This shaft drives a ball nut along a machine axis: it turns at up to 3,000 rpm under 1 kN of thrust either way, and must stand 10 kN of tension at rest without dents in its track. Measured from the short end's face, a 10 mm h6 journal for a 6000 bearing, 8 mm wide, and a DIN 471 circlip ends at a shoulder at 11 mm; a second shoulder at 699 mm starts a 12 mm h6 journal, threaded M12 x 1 from 721 to 735 mm, and a plain 10 mm h7 coupling stub runs on to 750 mm. Balls of 3.175 mm run on a 16.6 mm ball circle with a 5 mm right-hand lead, touch at 45 degrees, may have 0.02 mm of axial play on the shaft, and need a hard track from 16 to 694 mm; returning balls pass over the shaft 8.36 mm from its axis, wipers with a 16.4 mm bore surround it, and 5,000 are needed a year.

The track must be hard while the thread and shoulders stay tough, so I use C45 and induction harden only from 16 to 694 mm. The blank is turned behind a steady. First shafts have the groove milled as one helix; 5,000 a year calls for rolling.

A 16 mm crest leaves 0.36 mm under the returning balls and 0.2 mm inside the wipers. The groove is a gothic arch of two 1.67 mm arcs, offset to give the 45 degree contact and 0.02 mm of play. Its edges are rounded to 0.4 mm.

The root is 13.4 mm across, so the groove runs out over both shoulders without touching the 12 mm journal. Reliefs 0.3 mm deep and 1.5 mm wide let the grinding wheel reach both shoulders. The circlip groove starts 8 mm from its shoulder, the width of the bearing. At 10 kN the M12 x 1 thread's root, about 91 mm², carries 110 MPa.

The model, in CadQuery:

```python
"""Screw shaft. z runs from the short end. The locknut thread is plain."""

from math import cos, pi, radians, sin, sqrt
import cadquery as cq

SCREW_D, LEAD, LENGTH = 16, 5, 750
BALL_D, BALL_CIRCLE = 3.175, 16.6
ARCH_R, CONTACT, AXIAL_PLAY = 1.67, 45, 0.04  # play of shaft and nut together: each of the four flanks, two here and two in the nut, gives a quarter
ARCH_OUT = (ARCH_R - BALL_D / 2) * cos(radians(CONTACT))  # a flank's centre lies beyond the ball's
ARCH_SIDE = (ARCH_R - BALL_D / 2) * sin(radians(CONTACT)) - AXIAL_PLAY / 4
ACROSS = cq.Plane((0, 0, 0), (1, 0, 0), (0, -pi * BALL_CIRCLE, -LEAD))  # the arches stand square to the helix
EDGE_R, EDGE_OVER = 0.4, 0.05  # the rounded edges of the shaft's groove run out just over the crest
TRACK_R = BALL_CIRCLE / 2
ARCH = cq.Vector(TRACK_R + ARCH_OUT, -ARCH_SIDE)  # centres of one flank of the shaft's groove and of its edge
EDGE_AT = SCREW_D / 2 + EDGE_OVER - EDGE_R
EDGE = cq.Vector(EDGE_AT, ARCH.y + sqrt((ARCH_R + EDGE_R) ** 2 - (ARCH.x - EDGE_AT) ** 2))
FLOAT_D, FLOAT_L = 10, 11  # h6, for the 6000 bearing of a BF12 support
CLIP_D, CLIP_W, CLIP_AT = 9.6, 1.15, 9.15  # DIN 471 groove, its outer wall from the shoulder
FIXED_D, FIXED_L = 12, 36  # h6, screw end 12 for a BK12 support
STUB_D, STUB_L = 10, 15  # h7, for a clamping coupling
END_CHAMFER, CHAMFER = 0.8, 0.5
UNDERCUT, UNDERCUT_W, UNDERCUT_R = 0.3, 1.5, 0.4  # grinding relief at both bearing shoulders
STUB_Z = LENGTH - STUB_L
SHOULDER_Z = STUB_Z - FIXED_L
CLIP_Z = FLOAT_L - CLIP_AT


def undercut(outline, r, z):
    """Continue the outline up a journal of radius r, through the relief that starts at z."""
    root = r - UNDERCUT
    runout = UNDERCUT_R - sqrt(UNDERCUT_R**2 - (UNDERCUT_R - UNDERCUT) ** 2)  # the corner arcs end at the journal
    return (
        outline.lineTo(r, z + runout)
        .radiusArc((root, z + UNDERCUT_R), UNDERCUT_R)
        .lineTo(root, z + UNDERCUT_W - UNDERCUT_R)
        .radiusArc((r, z + UNDERCUT_W - runout), UNDERCUT_R)
    )


# The shaft's gothic arch with its rounded edges, swept along one turn of the ball track
root = (ARCH.x - sqrt(ARCH_R**2 - ARCH_SIDE**2), 0)
blend = ARCH + (EDGE - ARCH).normalized() * ARCH_R
crest = EDGE + cq.Vector(EDGE_R, 0)
axis = cq.Workplane("XZ").moveTo(0, 0).lineTo(0, LEAD)  # keeps the arch facing the screw's axis
turn = (
    cq.Workplane(ACROSS)
    .moveTo(*root)
    .radiusArc((blend.x, blend.y), ARCH_R)
    .radiusArc((crest.x, crest.y), -EDGE_R)
    .lineTo(TRACK_R, crest.y)
    .lineTo(TRACK_R, -crest.y)
    .lineTo(crest.x, -crest.y)
    .radiusArc((blend.x, -blend.y), -EDGE_R)
    .radiusArc(root, ARCH_R)
    .close()
    .sweep(cq.Wire.makeHelix(LEAD, LEAD, TRACK_R), auxSpine=axis, clean=False)
    .val()
)

# Floating end with its clip groove
outline = (
    cq.Workplane("XZ")
    .moveTo(0, 0)
    .lineTo(FLOAT_D / 2 - END_CHAMFER, 0)
    .lineTo(FLOAT_D / 2, END_CHAMFER)
    .lineTo(FLOAT_D / 2, CLIP_Z)
    .lineTo(CLIP_D / 2, CLIP_Z)
    .lineTo(CLIP_D / 2, CLIP_Z + CLIP_W)
    .lineTo(FLOAT_D / 2, CLIP_Z + CLIP_W)
)
outline = undercut(outline, FLOAT_D / 2, FLOAT_L - UNDERCUT_W)

# Screw
outline = (
    outline.lineTo(FLOAT_D / 2, FLOAT_L)
    .lineTo(SCREW_D / 2 - CHAMFER, FLOAT_L)
    .lineTo(SCREW_D / 2, FLOAT_L + CHAMFER)
    .lineTo(SCREW_D / 2, SHOULDER_Z - CHAMFER)
    .lineTo(SCREW_D / 2 - CHAMFER, SHOULDER_Z)
    .lineTo(FIXED_D / 2, SHOULDER_Z)
)

# Fixed end and coupling stub
outline = undercut(outline, FIXED_D / 2, SHOULDER_Z)
shaft = (
    outline.lineTo(FIXED_D / 2, STUB_Z - CHAMFER)
    .lineTo(FIXED_D / 2 - CHAMFER, STUB_Z)
    .lineTo(STUB_D / 2, STUB_Z)
    .lineTo(STUB_D / 2, LENGTH - END_CHAMFER)
    .lineTo(STUB_D / 2 - END_CHAMFER, LENGTH)
    .lineTo(0, LENGTH)
    .close()
    .revolve(360, (0, 0), (0, 1))
)

turns = [turn.moved(cq.Location((0, 0, z))) for z in range(LEAD, SHOULDER_Z + LEAD, LEAD)]
result = shaft.cut(cq.Workplane().newObject(turns))
```
